Four vacuum cups slide along this rail on clamps, each 50 mm long with a square channel 25.2 mm wide that grips by squeezing the rail by up to 0.5 mm of take-up. The outer clamps must be usable with their centres 225 mm from the rail's middle. A cup pulls down with up to 170 N, 57 mm inboard of the rail's axis. The rail hangs from two 25 mm posts at ±100 mm, which have 15.9 mm spigots 3 mm long and take M10 screws from below. At -8 mm one cup's vacuum line has to cross the rail, from an R1/8 elbow outside to a G1/4 fitting inside. The need is 20 a year.

Drawn 25 mm square bar in 6061-T6 comes at 24.87 to 25 mm, which suits the channel as delivered, so the sliding faces need no machining. I saw it to 500 mm, which keeps a clamp centred at 225 mm fully on the bar, then mill the holes and anodise it.

The posts sit in 16 mm seats, 3.5 mm deep, with 11 mm holes right through. These are the weak sections. A cup at 225 mm overhangs its post by 125 mm: 170 N x 125 mm = 21 N m, or 17 MPa with hole and seat taken out.

The vacuum line crosses in an 8.8 mm bore at mid-height, where bending stress is lowest. It is tapped G1/8 outside and G1/4 inside, both 9 mm deep. The larger thread leaves 5.9 mm of metal above and below.

The model, in FreeCAD:

```python
"""Front bar."""

import math
import FreeCAD as App
import Part
from FreeCAD import Vector

G18_D, G18_DRILL = 9.73, 8.8
G14_D, G14_DRILL = 13.16, 11.8
CLEAR = {5: 5.5, 6: 6.6, 10: 11, 12: 13.5}  # clearance holes
EDGE = 0.5  # broken edges and lead-ins
MOUTH = 0.3  # countersink round a hole
POINT = 118  # drill point angle
BAR = 25
BAR_L = 500
POST_X = 100
SEAT_D = 16
SEAT_DEPTH = 3.5
PORT_X = -8
PORT_TAP, PORT_DRILL = 9, 12  # depths of ports for push-in fittings
X, Y, Z = Vector(1, 0, 0), Vector(0, 1, 0), Vector(0, 0, 1)


def section(*points):
    """A half section (radius, height) to revolve about z."""
    corners = [Vector(r, 0, z) for r, z in points]
    return Part.Face(Part.makePolygon(corners + corners[:1]))


def drill_point(d):
    return d / 2 / math.tan(math.radians(POINT / 2))


def hole(origin, z_dir, *steps, mouth=MOUTH, point=False):
    """The cutter of a stepped hole (diameter, depth) sunk against z_dir from origin, countersunk at its mouth."""
    r = steps[0][0] / 2
    outline, top = [(0, 0), (r + mouth, 0)], mouth
    for d, depth in steps:
        outline += [(d / 2, -top), (d / 2, -depth)]
        top = depth
    outline.append((0, -top - (drill_point(steps[-1][0]) if point else 0)))
    cutter = section(*outline).revolve(Vector(0, 0, 0), Z, 360)
    cutter.Placement = App.Placement(origin, App.Rotation(Z, z_dir))
    return cutter


port = True

rail = Part.makeBox(BAR_L, BAR, BAR, Vector(-BAR_L / 2, -BAR / 2, -BAR / 2))
for x in (-POST_X, POST_X):
    # seats of the standoffs
    rail = rail.cut(hole(Vector(x, 0, BAR / 2), Z, (SEAT_D, SEAT_DEPTH), (CLEAR[10], BAR), mouth=EDGE))
if port:
    # the second cup's line crosses the bar
    rail = rail.cut(hole(Vector(PORT_X, -BAR / 2, 0), -Y, (G18_D, PORT_TAP), (G18_DRILL, BAR)))
    rail = rail.cut(hole(Vector(PORT_X, BAR / 2, 0), Y, (G14_D, PORT_TAP), (G14_DRILL, PORT_DRILL), point=True))

result = rail
Part.show(result)
```
